Six transistors on the underside of a robot joint's drive board must give their heat, allow 4 W, to an aluminium wall below. This part is the bridge; 4,000 a year.

- Datum: joint axis, and the wall's top as height 0. The wall spans radii of 22 to 29 mm and has M2.5 threads, 7 mm deep, at 25.5 mm radius, 42 and 60°.
- Board underside at 15 mm. A soft pad, 5 W/mK and 2.6 mm thick when pressed, goes between; it needs at least 350 mm² of metal under it round y = 20 mm.
- A turning encoder ring, 19 mm radius, reaches up to 9.5 mm.
- A read head at 120°, 18 mm wide and from 19.4 to 29.4 mm out, reaches to 10 mm. Its two screw heads, 4.5 mm across, stand 25.4 mm out along that direction and 6 mm to each side, up to 12.5 mm.
- Keep inside x = 32 mm and y = 32 mm.

The heat has to get from the board, over a turning ring, to a wall beside it. I mill a block of 6061-T6 with a foot on the wall and a shelf reaching over the ring.

The block is 12.4 mm high, which leaves 2.6 mm for the pad. A recess of 20.2 mm radius clears the ring by 1.2 mm at the side. It also takes in all that lies at negative x, so that the foot stops 1.9 mm short of the read head. The shelf over the recess is 2 mm thick and its underside lies at 10.4 mm, 0.9 mm above the ring and 0.4 mm above the read head.

In plan it spans y = 13 to 28.5 mm and ends at x = 30 mm. The side towards the read head is slanted and passes the screw heads by about 1 mm. The pad covers it only from y = 16.5 mm back. Less the two screw holes, that leaves some 390 mm² under the pad, which costs 4 x 0.0026 / (5 x 0.00039) = 5 K if the heat spreads evenly.

Two M2.5x16 screws, whose sunk heads stand only 0.1 mm proud into the soft pad, grip 10 mm of the block and press the foot onto the wall, with thermal paste between.

The part in FreeCAD (millimetres):

```python
"""Middle heat spreader. The wall's top, height 0 in the brief, lies at z = 36.5 here."""

import math
import FreeCAD as App
import Part
from FreeCAD import Vector

CLEAR = {2.5: 2.9, 3: 3.4, 4: 4.5, 5: 5.5, 6: 6.6, 8: 8.5, 10: 11}
HEAD = {2.5: 4.5, 3: 5.5, 4: 7, 5: 8.5, 6: 10, 8: 13, 10: 16}
BEARING_W, BEARING_RELIEF, SEAL_W = 7, 0.5, 4
GUARD_W, GUARD_H = 7, 13  # the rear plate's wall round the brake: it guides the pin and carries the read heads
POST_H = 28
READER_ANGLES = (300, 120)
SPREADER_X, SPREADER_FRONT, SPREADER_TIP, SPREADER_BACK, SPREADER_SHELF = 30, 13, 18, 28.5, 2  # under the large board's motor bridge
SPREADER_SCREW_ANGLES = (42, 60)
SPREADER_GRIP = 10
PAD_ROOM = 2.6

# A joint stands along z: cap up, output down, side port along +x, origin where the two axes cross.
# Middle: the elbow
r, out = 60, 69
gear_l, flange_t = 34, 10
stack, winding, plate_t = 24, 5, 4.5
star_r, ring_r = 21, 19

face_z = -out + flange_t
seat_z = face_z + gear_l
front_z = seat_z + SEAL_W + 1 + BEARING_RELIEF
stack_z = front_z + BEARING_W + 1.5
pot_z = stack_z + stack + winding + 1
plate_z = pot_z + plate_t
guard_r = star_r + 1
reader_r = ring_r + 0.4


def polar(r, degrees, z=0):
    return Vector(r * math.cos(math.radians(degrees)), r * math.sin(math.radians(degrees)), z)


def bore(places, d, depth):
    return [Part.makeCylinder(d / 2, depth, p - Vector(0, 0, depth)) for p in places]


def relieve(places, d, height):
    return [Part.makeCylinder(d / 2, height, p) for p in places]


def spreader_holes(up=0):
    return [polar(guard_r + GUARD_W / 2, a, plate_z + GUARD_H + up) for a in SPREADER_SCREW_ANGLES]


def spreader_outline(front=SPREADER_FRONT):
    """Its slanted side passes the screws of a read head."""
    (cos, sin, _), reach = polar(1, READER_ANGLES[1]), reader_r + 2.8
    tip_x, back_x = ((reach - y * sin) / cos for y in (SPREADER_TIP, SPREADER_BACK))
    return [(tip_x, front), (SPREADER_X, front), (SPREADER_X, SPREADER_BACK), (back_x, SPREADER_BACK), (tip_x, SPREADER_TIP)]


low, height = plate_z + GUARD_H, POST_H - GUARD_H - PAD_ROOM

points = [Vector(x, y, low) for x, y in spreader_outline()]
piece = Part.Face(Part.makePolygon(points + points[:1])).extrude(Vector(0, 0, height))

piece = piece.cut(Part.makeCylinder(ring_r + 1.2, height - SPREADER_SHELF, Vector(0, 0, low)))
piece = piece.cut(Part.makeBox(r, 2 * r, height - SPREADER_SHELF, Vector(-r, -r, low)))

for hole in bore(spreader_holes(SPREADER_GRIP), CLEAR[2.5], SPREADER_GRIP):
    piece = piece.cut(hole)
for hole in relieve(spreader_holes(SPREADER_GRIP), HEAD[2.5] + 0.5, height):
    piece = piece.cut(hole)

result = piece.removeSplitter()
Part.show(result)
```
